The front shell of a toy robot's head stands on a 2 mm thick collar, is held in an opening 24.3 mm wide and 22.3 mm deep, and must take 110 N straight down on its crown. Measured from the collar's top face, on the centreline and the head's front-to-rear seam, the rear shell's two 2.2 mm screws come at heights of 8.5 and 37.5 mm; a 32 mm wide visor, part of a 23.4 mm radius sphere centred 22.5 mm up, is fixed with its lamp board by two 2.6 mm screws at ±8 mm, 14.5 mm up, its flange ending 11.8 mm ahead of the seam; cheek trims have 2 mm pegs at ±20.6 mm, 9.5 mm up, and temple studs 2.6 mm pegs at ±21.2 mm, 21.6 mm up. Four thin wires leave through the neck, and 100,000 heads are needed a year.

The crown load should reach the collar without passing through screws. Two feet beside the neck therefore stand on the collar, each bearing on about 9.6 × 2.5 mm: 110 N / 48 mm² is 2.3 MPa, even if the rear shell carries nothing.

Below the collar a 30 mm wide flange is wider than the opening, so closing the torso traps the head without a fastener. A notch in the neck passes the wires.

ABS, injection moulded, suits a shell with this much surface detail at 100,000 a year. The wall is 2 mm. The skull has a 24 mm radius, which leaves the visor 0.6 mm below its surface. Screw bosses, the eye opening and the peg holes all run front to rear, so a two-plate mould releases them without slides. Left fully round, the upper jaw guards would catch: the outer end of each stands about 0.25 mm wider than the jaw just behind it. That hollow is therefore filled straight back from the guard's widest point to the jaw, 1.3 mm. A 1.2 mm high lip lines up the rear shell. The gate is on the neck flange, which is hidden in the torso.

The model, in FreeCAD:

```python
"""Helmet front. z runs up from the floor under the robot, so the collar's top face is at z = 249; the seam is at y = 0, and the face looks toward -y."""

import math
import FreeCAD as App
import Part
from FreeCAD import Vector

OUT = Vector(0, -1, 0)  # heights run this way from the seam
WALL = 2.0
PIN_DRAFT = 0.7
BORE_DRAFT = 0.6
LIP = 0.92
LIP_HEIGHT = 1.2
BIG = (2.05, 5.5)  # a screw's pilot and boss diameters
SMALL = (1.75, 4.6)


def both(half):
    """The whole outline from its half."""
    return half + [(-u, v, r) for u, v, r in reversed(half) if u]


def oblong(u0, u1, v0, v1, radius=0):
    return [(u0, v0, radius), (u1, v0, radius), (u1, v1, radius), (u0, v1, radius)]


def pair(*spots):
    """The spots and their mirror images."""
    return [(hand * u, v) for u, v in spots for hand in (1, -1)]


COLLAR_TOP = 249
LINE, LINE_DEPTH = 0.7, 0.35  # panel lines
NECK = [(0, both([(12, 257, 1), (12, 244.9, 0.5)]), 0), (6, 0.15, 3), (11, both([(8, 256.6, 1), (8, 245.1, 0.5)]), 0)]
NECK_FLANGE = (15, 244.9, 246.65, 13.5)  # half width, underside, top, depth
BOARD_THICK = 1.6
SKULL, SKULL_R, SKULL_BASE = (0, 271.5), 24, 265.6
JAW = [(0, both([(17, 270, 1), (17, 257.5, 4), (10.5, 251, 3)]), 0), (13, both([(16.6, 268, 1), (16.6, 258, 4), (10.2, 251.4, 3)]), 6),
       (21.5, both([(12, 267.8, 1), (12, 258.3, 3), (7.5, 251.9, 3)]), 5), (25.5, both([(4.5, 267.6, 1), (4.5, 258.6, 2), (3, 253, 2)]), 0.6)]
CREST_R, CREST = 27.2, both([(0, 299.5, 1), (10.8, 298, 1), (11.8, 289, 3), (9.4, 281, 3), (0, 272.7, 0.6)])
COMB_R, COMB = 28.5, both([(4.9, 302, 1), (5.2, 289, 3), (3.6, 280.5, 2), (0, 277, 0.6)])
BROW_R, BROW = 25.3, [(7, 279.6, 0.5), (15.6, 279.4, 2), (20.4, 275.6, 0.6), (20.4, 280, 2), (10, 287, 0.5)]
BROW_DIMPLES = pair((13.6, 283.2), (16.4, 281.2), (14.2, 280.9))
CREST_LINE, COMB_MARK = oblong(7.6, 7.6 + LINE, 283, 294), both([(0, 298.4, 0.3), (3.4, 296.4, 0.3), (0, 293.6, 0.3)])
MASK_LINE = oblong(-3.6, 3.6, 263.6, 263.6 + LINE)
JAW_GUARDS = [((3.2, -24.6, 254.2), (9.6, -21.6, 257.8), 1.5), ((10.4, -21.6, 260.4), (13.2, -18, 263.6), 1.4)]
FIN = [(15, 284, 0.4), (16.4, 290, 0.7), (18.4, 289.4, 1), (22.2, 282.5, 4), (23.8, 277, 1), (21, 275, 0.4)]
EYES = both([(0, 272.4, 0.6), (8.6, 279.2, 3), (15, 279, 3), (16.2, 268.3, 1)])
EYE_BOARD_DEPTH = 9
EYE_SCREWS, VISOR_FLANGE = pair((8, 263.5)), 1.2
EAR, EAR_R, EAR_DEPTH = (21.2, 270.6), 4.6, 14
CHEEK_SEAT = 2.5
CHEEK_PEG = (20.6, 258.5)
HEAD_SCREWS = [(0, 286.5), (0, 257.5)]


def rounded(points, radii):
    """A closed wire through the points, with rounded corners."""
    corners = []
    for before, point, after, radius in zip(points[-1:] + points, points, points[1:] + points[:1], radii):
        if not radius:
            corners.append((point,))
            continue
        back, ahead = (before - point).normalize(), (after - point).normalize()
        half = back.getAngle(ahead) / 2
        run = min(radius / math.tan(half), 0.48 * (before - point).Length, 0.48 * (after - point).Length)
        sag = run * (1 - math.sin(half)) / math.cos(half)
        corners.append((point + back * run, point + (back + ahead).normalize() * sag, point + ahead * run))
    edges = []
    for corner, following in zip(corners, corners[1:] + corners[:1]):
        if len(corner) == 3:
            edges.append(Part.Arc(*corner).toShape())
        edges.append(Part.LineSegment(corner[-1], following[0]).toShape())
    return Part.Wire(edges)


def ring(outline, height=0):
    """The outline as a wire with rounded corners, at a height."""
    return rounded([Vector(u, -height, v) for u, v, _ in outline], [r for _, _, r in outline])


def inset(outline, amount):
    """The outline moved inward; outward if the amount is negative."""
    points = [Vector(u, v, 0) for u, v, _ in outline]
    sense = math.copysign(1, sum(a.cross(b).z for a, b in zip(points, points[1:] + points[:1])))
    moved = []
    for before, point, after, (_, _, radius) in zip(points[-1:] + points, points, points[1:] + points[:1], outline):
        come, go = (point - before).normalize(), (after - point).normalize()
        normal = Vector(0, 0, sense).cross(come + go) * (1 / (1 + come.dot(go)))
        bend = math.copysign(1, sense * come.cross(go).z)
        moved.append((point.x + amount * normal.x, point.y + amount * normal.y, radius and max(radius - bend * amount, 0.3)))
    return moved


def between(first, second, share):
    """A level part of the way from one level to another."""
    def mix(a, b):
        return tuple(p + (q - p) * share for p, q in zip(a, b))
    return first[0] + (second[0] - first[0]) * share, [mix(a, b) for a, b in zip(first[1], second[1])]


def form(levels, wall=0):
    """A drafted body lofted through its levels and blended at each; with a wall, the room inside it."""
    stations = []
    for k, (height, outline, _) in enumerate(levels):
        outline = outline if isinstance(outline, list) else inset(levels[0][1], outline)
        drop = wall * (0 if k == 0 else 1 if k == len(levels) - 1 else 0.4)
        stations.append((height - drop, inset(outline, wall) if wall else outline))
    steps = [[Vector(q[0] - p[0], q[1] - p[1], b[0] - a[0]) for p, q in zip(a[1], b[1])] for a, b in zip(stations, stations[1:])]
    lengths = [sum(v.Length for v in step) / len(step) for step in steps]
    last = ring(stations[0][1], stations[0][0])
    faces = [Part.Face(last)]
    for k, station in enumerate(stations[1:], 1):
        radius, top = levels[k][2] - wall, k == len(levels) - 1
        path = [station]
        if radius > (0.9 if wall else 0):
            if top:
                turn = max(math.pi / 2 - v.getAngle(Vector(0, 0, math.copysign(1, v.z))) for v in steps[k - 1])
            else:
                turn = max(v.getAngle(w) for v, w in zip(steps[k - 1], steps[k]))
            run = radius * math.tan(turn / 2)
            start = between(station, stations[k - 1], min(run / lengths[k - 1], 0.46))
            end = (station[0], inset(station[1], run)) if top else between(station, stations[k + 1], min(run / lengths[k], 0.46))
            path = [start, between(between(start, end, 0.5), station, 0.5), end]
        wires = [ring(outline, height) for height, outline in path]
        sides = Part.makeLoft([last, wires[0]], False, True).Faces
        if len(wires) > 1:
            sides += Part.makeLoft(wires, False, False, False, 8).Faces
        faces += [Part.Face(f.OuterWire) if f.Surface.isPlanar(1e-6) else f for f in sides]
        last = wires[-1]
    faces.append(Part.Face(last))
    skin = Part.makeCompound(faces)
    skin.sewShape()
    return Part.makeSolid(skin.Shells[0])


def pad(outline, start, end, draft=0):
    """The outline drawn from one height to another, narrowing as it goes."""
    if not draft:
        return Part.Face(ring(outline, start)).extrude(OUT * (end - start))
    return form([(start, outline, 0), (end, abs(end - start) * math.tan(math.radians(draft)), 0)])


def turned(spot, profile):
    """A profile of (radius, height, corner radius) revolved about the normal at a spot."""
    u, v = spot
    section = rounded([Vector(u + r, -height, v) for r, height, _ in profile], [corner for _, _, corner in profile])
    return Part.Face(section).revolve(Vector(u, 0, v), OUT, 360)


def post(spot, d, root, tip, draft=PIN_DRAFT, blend=0):
    """A round post or core pin of diameter d at its tip, drafted toward its root."""
    flare = abs(tip - root) * math.tan(math.radians(draft))
    return turned(spot, [(0, root, 0), (d / 2 + flare, root, 0), (d / 2, tip, blend), (0, tip, 0)])


def bore(spot, d, start, end):
    return post(spot, d, start, end, 0)


def boss(spot, screw, root, tip):
    """A boss for a thread-forming screw, with a tapered pilot hole."""
    pilot, d = screw
    length, r = root - tip, pilot / 2
    deep, slope = 8 * pilot, math.tan(math.radians(BORE_DRAFT))
    return turned(spot, [(r + 0.3, tip, 0), (r + 0.04, tip + 0.3, 0), (r + 0.04 - deep * slope, tip + deep, 0), (0, tip + deep, 0),
                         (0, root, 0), (d / 2 + length * slope, root, 0), (d / 2, tip, 0)])


def capsule(start, end, radius):
    start, end = Vector(*start), Vector(*end)
    axis = (end - start).normalize()
    across = axis.cross(Vector(0, 1, 0)).cross(axis).normalize()
    tip = radius * math.sqrt(0.5)
    bottom, top = start - axis * radius, end + axis * radius
    profile = Part.Wire([
        Part.Arc(bottom, start + across * tip - axis * tip, start + across * radius).toShape(),
        Part.LineSegment(start + across * radius, end + across * radius).toShape(),
        Part.Arc(end + across * radius, end + across * tip + axis * tip, top).toShape(),
        Part.LineSegment(top, bottom).toShape(),
    ])
    return Part.Face(profile).revolve(start, axis, 360)


def backing(start, end, radius, reach=2):
    """Fills the hollow behind a capsule and its far end straight back, a hair wider than they are, so that a mould can open to the front."""
    (x, y, z), (far_x, far_y, far_z) = start, end
    half = Vector(far_z - z, 0, x - far_x).normalize() * (radius + 0.04)
    near, far = Vector(x, y + reach, z), Vector(far_x, far_y + reach, far_z)
    web = Part.Face(Part.makePolygon([near - half, near + half, far + half, far - half, near - half]))
    return [web.extrude(OUT * reach), post((far_x, far_z), 2 * radius + 0.04, -far_y - reach, -far_y)]


def bosses(spots, screw, reach=50, seat=0):
    return [boss(spot, screw, reach, seat) for spot in spots]


def rim(room):
    """The inner edge of a half shell's parting face."""
    parting = [f for f in room.Faces if isinstance(f.Surface, Part.Plane) and abs(f.CenterOfMass.y) < 1e-4]
    return max(parting, key=lambda f: f.Area).OuterWire


def lip(room):
    """The lip that stands past the parting."""
    edge = rim(room)
    rise = OUT * -LIP_HEIGHT
    return Part.Face(edge.makeOffset2D(LIP)).extrude(rise).cut(Part.Face(edge).extrude(rise))


def notch(outline, depth):
    """An opening in the rim of a half shell, through its lip too."""
    return [pad(outline, 0, depth, 1), pad(outline, 0, -2)]


def on_both_sides(*shapes):
    return [*shapes, *(shape.mirror(Vector(0, 0, 0), Vector(1, 0, 0)) for shape in shapes)]


def dome(radius, outline):
    """The part of a sphere about the skull's centre that lies within an outline."""
    ball = Part.makeSphere(radius)
    # poles at the sides, seam at the back
    ball.Placement = App.Placement(Vector(SKULL[0], 0, SKULL[1]), App.Rotation(Vector(1, 1, 1), 120))
    return ball.common(pad(outline, 0, radius + 1, 1))


def helmet_form(wall=0):
    body = dome(SKULL_R - wall, oblong(-30, 30, SKULL_BASE + wall, 305))
    body = body.fuse([form(JAW, wall), form(NECK, wall)])
    body = body.fuse(dome(CREST_R - wall, inset(CREST, wall)))
    body = body.fuse([post(spot, 2 * (EAR_R - wall), 0, EAR_DEPTH - wall, 1, max(0.3 - wall, 0)) for spot in pair(EAR)])
    return body.removeSplitter()


def helmet_skin():
    half, low, high, depth = NECK_FLANGE
    skin = helmet_form()
    skin = skin.fuse(dome(COMB_R, COMB))
    skin = skin.fuse(on_both_sides(pad(FIN, 0, 7, 2)))
    skin = skin.fuse(pad(oblong(-half, half, low, high), 0, depth, 0.7))
    skin = skin.fuse(on_both_sides(dome(BROW_R, BROW)))
    skin = skin.cut([post(spot, 2 * EAR_R - 0.4, SKULL_R, EAR_DEPTH) for spot in pair(EAR)])  # seats for the temple studs
    skin = skin.fuse(on_both_sides(pad([(15, 266.5, 0), (23.4, 266.5, 0), (22.8, COLLAR_TOP, 1), (11, COLLAR_TOP, 0)], 0, CHEEK_SEAT)))  # these stand on the collar
    skin = skin.removeSplitter()
    skin = skin.cut(pad(both([(3.3, 260.6, 0.4), (3.6, 256.4, 0.4)]), 24.8, 27))  # mouth
    skin = skin.fuse(form([(19, both([(2.9, 259.6, 0.5), (2.9, 252, 0.5)]), 0), (25.8, 0.2, 0), (27.2, both([(2.1, 258, 0.4), (2.1, 252.8, 0.4)]), 0)]))  # chin
    skin = skin.fuse(on_both_sides(*(capsule(*guard) for guard in JAW_GUARDS)))
    skin = skin.fuse(on_both_sides(*backing(*JAW_GUARDS[1])))  # the upper guards are wider than the jaw just behind them
    skin = skin.removeSplitter()
    skin = skin.cut(pad(MASK_LINE, JAW[-1][0] - LINE_DEPTH, 27))
    # lines and panels of even depth
    within = oblong(-14, 14, 275, 302)
    skin = skin.cut(on_both_sides(pad(CREST_LINE, 3, 30).cut(dome(CREST_R - LINE_DEPTH, within))))
    skin = skin.cut(pad(COMB_MARK, 3, 30).cut(dome(COMB_R - LINE_DEPTH, within)))
    return skin.cut([bore((x, z), 1.1, math.sqrt(BROW_R**2 - x**2 - (z - SKULL[1]) ** 2) - 0.7, BROW_R) for x, z in BROW_DIMPLES])


def neck_opening():
    return notch(oblong(-8, 8, 243, 249), 6)


room = helmet_form(WALL)
hollow = room.fuse(pad(oblong(-14.4, 14.4, 263, 272), 1.5, 12.4, 0.7)).removeSplitter()
hollow = hollow.cut(bosses(HEAD_SCREWS, SMALL) + bosses(EYE_SCREWS, BIG, seat=EYE_BOARD_DEPTH + BOARD_THICK + VISOR_FLANGE))

part = helmet_skin().cut(hollow)
part = part.fuse(lip(room)).removeSplitter()
part = part.cut(neck_opening() + [pad(EYES, 8, 24.5, 0.7)])
part = part.cut([bore(spot, 2.65, EAR_DEPTH - 3, EAR_DEPTH + 1) for spot in pair(EAR)] + [bore(spot, 2.05, -1, CHEEK_SEAT + 1) for spot in pair(CHEEK_PEG)])

result = part.removeSplitter()
Part.show(result)
```
